Beside each getter stack in a vacuum pump stands one of these, sharing with an opposite rod the job of keying the discs and holding the stack's caps down against a spring of up to 8 N. Heights are from the steel deck it stands on. The deck is 2 mm thick with a 2.2 mm hole and takes an M2 nut, 1.6 mm high, underneath. A ceramic plate with a 3.5 mm hole lies on the deck, and the discs have notches of 3.4 mm. Three caps with 2.2 mm holes, parted by washers, fill the height from 46.5 to 48.3 mm. Above them, a ring at 48.8 mm has a notch 3 mm wide and 1 mm deep that is to guide the top end. No welding is allowed near the getter. It bears 570 °C in vacuum; 1,200 are needed yearly.

The spring gives each rod 4 N, so the interfaces set the diameters. I turn the rod from 316L in steps.

The shaft is 3 mm, which leaves 0.2 mm in the discs' notches and passes the ceramic without touching it. Its lower shoulder stands on the deck. An M2 stud, 4.5 mm long, goes through the 2 mm deck and the 1.6 mm nut with 0.9 mm to spare, so the nut clamps steel on steel.

At 46.5 mm the shaft steps down to a 2 mm spigot, and the first cap rests on that shoulder. The spigot's end is riveted to 2.6 mm over the top cap, which avoids a weld. The head bears on 1.5 mm² round the 2.2 mm hole, or under 3 MPa.

The riveted head is left 1 mm high. It takes 1 × 2.6² / 2² = 1.7 mm of spigot, so I turn the spigot plain, 2 mm thick and 3.5 mm long, and the caps pass over it before it is riveted. It enters the ring's notch by 0.5 mm, with 0.2 mm at each side, and has 0.5 mm above it for growth.

CAD program (CadQuery, mm):

```python
"""Outer rod, drawn as riveted; it is turned with a plain spigot 3.5 mm long."""

import cadquery as cq

ROD_M = 2
WASHER_T = 0.3
ROD_D = 3
ROD_L = 46.5
SPIGOT_D = 2
STUD_L = 4.5
GUIDE_H = 1
RIVET_D = 2.6
CAPS = 3
CAP_T = 0.4
CAP_PACK = CAPS * CAP_T + (CAPS - 1) * WASHER_T
tip_d = RIVET_D
tip_h = GUIDE_H

rod = (
    cq.Workplane("XY")
    .circle(ROD_D / 2)
    .extrude(ROD_L)
    .faces(">Z")
    .workplane()
    .circle(SPIGOT_D / 2)
    .extrude(CAP_PACK)
    .faces("<Z")
    .workplane()
    .circle(ROD_M / 2)
    .extrude(STUD_L)
    .faces(">Z")
    .workplane()
    .circle(tip_d / 2)
    .extrude(tip_h)
)

result = rod
```
